This is the dark centre of a toy robot's eye. It sits on the flat crown of a white dish, 7.8 mm across, from which one stud rises, 4.88 mm in diameter and 1.7 mm high. It should cover that crown, press on by hand with about 10 N, stay on when the robot is carried about, and take another building element on its own front. The robot has two, so 100,000 are wanted each year.

A disc of 7.8 mm covers the crown, with a 6.8 mm tube behind it to take the stud. Black ABS gives the colour without paint and holds its grip.

A fully round socket 0.08 mm under the stud's size would have to stretch all round. The socket is therefore a rounded square, 4.8 mm across, which touches the stud only on four flats 0.8 mm wide. Between them there is about 0.1 mm of air, so the wall can bow and the push stays light. A 0.2 mm lead-in starts the stud.

The part is one plate high, 3.2 mm, and has its own stud in front. A dimple from behind leaves about 1.1 mm of plastic in that stud, the same as the disc, so the visible face doesn't sink. The mould parts under the disc, where the line is hidden from the front.

CAD program (CadQuery, mm):

```python
"""Pupil. A round 1 x 1 plate."""

import cadquery as cq

PITCH = 8
PLATE = 3.2
GAP = 0.1  # every outline stands this far inside the grid
STUD_D, STUD_H, STUD_EDGE = 4.88, 1.7, 0.2
SOCKET_D = 4.8  # what grips a stud
DIMPLE_D, DIMPLE_END_D = 2.6, 2.4  # cores out a closed stud from below
ROOF = 1.1
ROUND_D, ROUND_TUBE_D = PITCH - 2 * GAP, 6.8
SOCKET_FLAT = 0.8  # a round piece grips its stud only on four flats this wide

stud = (
    cq.Workplane("XY", origin=(0, 0, PLATE))
    .circle(STUD_D / 2)
    .extrude(STUD_H)
    .faces(">Z")
    .edges()
    .fillet(STUD_EDGE)
)

dimple = cq.Solid.makeCone(
    DIMPLE_D / 2, DIMPLE_END_D / 2, STUD_H, pnt=cq.Vector(0, 0, PLATE - ROOF)
)

# Socket under a round piece: four flats grip one stud.
round_socket = (
    cq.Workplane("XY")
    .rect(SOCKET_D, SOCKET_D)
    .extrude(PLATE - ROOF)
    .edges("|Z")
    .fillet((SOCKET_D - SOCKET_FLAT) / 2)
)
socket_lead_in = cq.Solid.makeCone(SOCKET_D / 2 + STUD_EDGE, SOCKET_D / 2, STUD_EDGE)

roof = cq.Workplane("XY", origin=(0, 0, PLATE - ROOF)).circle(ROUND_D / 2).extrude(ROOF)

result = (
    cq.Workplane("XY")
    .circle(ROUND_TUBE_D / 2)
    .extrude(PLATE - ROOF)
    .cut(round_socket)
    .cut(cq.Workplane(obj=socket_lead_in))
    .union(roof)
    .union(stud)
    .cut(cq.Workplane(obj=dimple))
)
```
